This part holds an acrylic dome on the bow of an underwater camera hull, 12 hulls a year.

Measure forward from the hull flange's outer face, which runs from 192 to 210 mm diameter.
- A pilot of 192 mm diameter stands 7 mm ahead of that face.
- The dome's flange, 191 mm across and 8 mm thick, lies on the pilot's front. An O-ring under it must be squeezed until acrylic and metal touch; allow 1 kN in all.
- Ahead of its flange the dome is 180 mm across. Acrylic swells in water and must not be pinched at the rim.
- The face has eight evenly spaced M4 holes, threaded 11 mm deep, on 100.5 mm radius.
- Stay within 25 mm ahead of the face and 220 mm diameter.
- Sea water at 150 m, which presses the dome onto its seat. The dome must come off from the front.

Sea pressure seats the dome, so the ring only has to close the O-ring: 1 kN over eight screws is 125 N each. A turned 6061 ring, painted over hard anodising, is enough.

The recess is 192.3 mm across and centres on the pilot. It is 15 mm deep, the pilot's 7 plus the dome flange's 8, so the lip lands on the acrylic as the ring meets the hull. Round the dome's flange that leaves 0.65 mm for swelling. The 6 mm lip has a bore of 182 mm and clears the dome by 1 mm.

The ring is 210 mm across, flush with the flange, and 21 mm long. Its front edge is rounded to 5 mm. Screw heads sink 5 mm into 7.5 mm counterbores, and M4 × 25 screws then reach 9 mm into the flange. The counterbores run over the rounded edge, so the ring is tumbled to break the sharp corners there.

The model, in CadQuery:

```python
"""Dome ring. Its front is z = 0 and z runs aft, so the hull flange's outer face is at z = 21."""

import cadquery as cq

DOME_D = 180
DOME_FLANGE_D = 192
RING_D, RING_LIP, RING_LENGTH = 210, 6, 21
RING_SCREW_R, RING_SCREW_SEAT = 100.5, 5  # sunk in the ring's front, with their heads painted white
CLEARANCE = {4: 4.5}

lip, recess = DOME_D / 2 + 1, DOME_FLANGE_D / 2 + 0.15
ring = (
    cq.Workplane("XZ")
    .moveTo(lip + 1, 0)
    .lineTo(RING_D / 2 - 5, 0)
    .tangentArcPoint((RING_D / 2, 5), relative=False)
    .lineTo(RING_D / 2, RING_LENGTH - 0.4)
    .lineTo(RING_D / 2 - 0.4, RING_LENGTH)
    .lineTo(recess + 0.5, RING_LENGTH)
    .lineTo(recess, RING_LENGTH - 0.5)
    .lineTo(recess, RING_LIP)
    .lineTo(lip + 0.5, RING_LIP)
    .lineTo(lip, RING_LIP - 0.5)
    .lineTo(lip, 1)
    .close()
    .revolve(360, (0, 0, 0), (0, 1, 0))
)
ring = (
    ring.faces("<Z")
    .workplane(origin=(0, 0, 0))
    .polarArray(RING_SCREW_R, 22.5, 360, 8)
    .cboreHole(CLEARANCE[4], 7.5, RING_SCREW_SEAT)
)

result = ring
```
